At the stern of a submersible one piece ties four frame rails together and carries four fins, each with a thruster; two are needed a year, for sea water. About the thrust line, the rails end against its fore face with M8 threads at y ±140, z ±127 and ±148, while the fins stand on its aft face above, below and to both sides, each with four M8 nuts at radii 172 and 207, 15 either side of the fin's plane. It must also hold a foam tail cone by four M8 bolts at y ±95, z ±95, and a foam core on the fore face, 256 wide and 316 high, by two at y ±90; fins must come off with that core in place, four thruster cables pass along the axis, and a thruster may take a 1 kN knock 187 behind the aft face.

All the interfaces lie in one plane, so a flat plate does the job: 6061-T6, 20 thick, laser-cut and drilled in a jig. A body of 316 × 328 covers the rail ends. Four arms, 150 wide, reach radius 255 to back the feet of the fins, with 10 fillets in the inner corners.

The knock brings 1,000 × 0.187 = 187 N m into one arm. At a row of two countersinks, 114 × 20 is left, which gives 25 MPa.

Rail screws are countersunk from aft and fin screws from the fore side. The fin screws start at radius 172, outside the core, so a key reaches them with the core in place. The foam bolts have threads through the full 20.

A 144 opening passes the cables with their plugs. The plate is painted, but threads and countersinks stay bare so that the screws bond it to the rails electrically.

The model, in CadQuery:

```python
"""Stern spider. It lies flat here: x to port, y up and z forward, from the thrust line at its aft face."""

import cadquery as cq

CREASE_Z = 160
RAIL_Y = (130, 150)
RAIL_MID = sum(RAIL_Y) / 2
PLATE = 20  # thickness
STRAP_Z = 127
FRAME_BOLT_Z = 148
SPIDER_ARM, SPIDER_R, SPIDER_OPENING = 150, 255, 144
FIN_BOLT_R = (172, 207)
FIN_BOLT_Y = 15
CONE_BOLT = 95
CORE_BOLT_Y = 90
BOLT = 8
CLEARANCE = 9
COUNTERSINK = 18.2

END_BOLT_Z = (STRAP_Z, FRAME_BOLT_Z)
QUARTERS = [(side, level) for level in (1, -1) for side in (1, -1)]


def rounded_plate(width, height, radius):
    return cq.Workplane("XY").rect(width, height).extrude(PLATE).edges("|Z").fillet(radius)


def inner_corner(edge):
    """Whether the edge is where an arm meets the middle of the spider."""
    x, y = abs(edge.Center().x), abs(edge.Center().y)
    return SPIDER_ARM / 2 in (round(x, 3), round(y, 3)) and max(x, y) < 200


def rail_ends():
    return [(side * RAIL_MID, level * z) for side, level in QUARTERS for z in END_BOLT_Z]


def fin_bolts():
    upright = [(side * FIN_BOLT_Y, level * r) for side, level in QUARTERS for r in FIN_BOLT_R]
    return upright + [(y, x) for x, y in upright]


def core_bolts():
    cone_bolts = [(side * CONE_BOLT, level * CONE_BOLT) for side, level in QUARTERS]
    return [*cone_bolts, (CORE_BOLT_Y, 0), (-CORE_BOLT_Y, 0)]


spider = (
    rounded_plate(2 * RAIL_Y[1] + 16, 2 * CREASE_Z + 8, 10)
    .union(rounded_plate(2 * SPIDER_R, SPIDER_ARM, 5))
    .union(rounded_plate(SPIDER_ARM, 2 * SPIDER_R, 5))
    .edges("|Z")
    .filter(inner_corner)
    .fillet(10)
)

result = (
    spider
    .faces(">Z").workplane(origin=(0, 0, PLATE))
    .hole(SPIDER_OPENING)
    .faces("<Z").workplane(origin=(0, 0, 0))
    .pushPoints(rail_ends())
    .cskHole(CLEARANCE, COUNTERSINK, 90)
    .faces(">Z").workplane(origin=(0, 0, PLATE))
    .pushPoints(fin_bolts())
    .cskHole(CLEARANCE, COUNTERSINK, 90)
    # threads at their major diameter
    .faces(">Z").workplane(origin=(0, 0, PLATE))
    .pushPoints(core_bolts())
    .hole(BOLT)
)
```
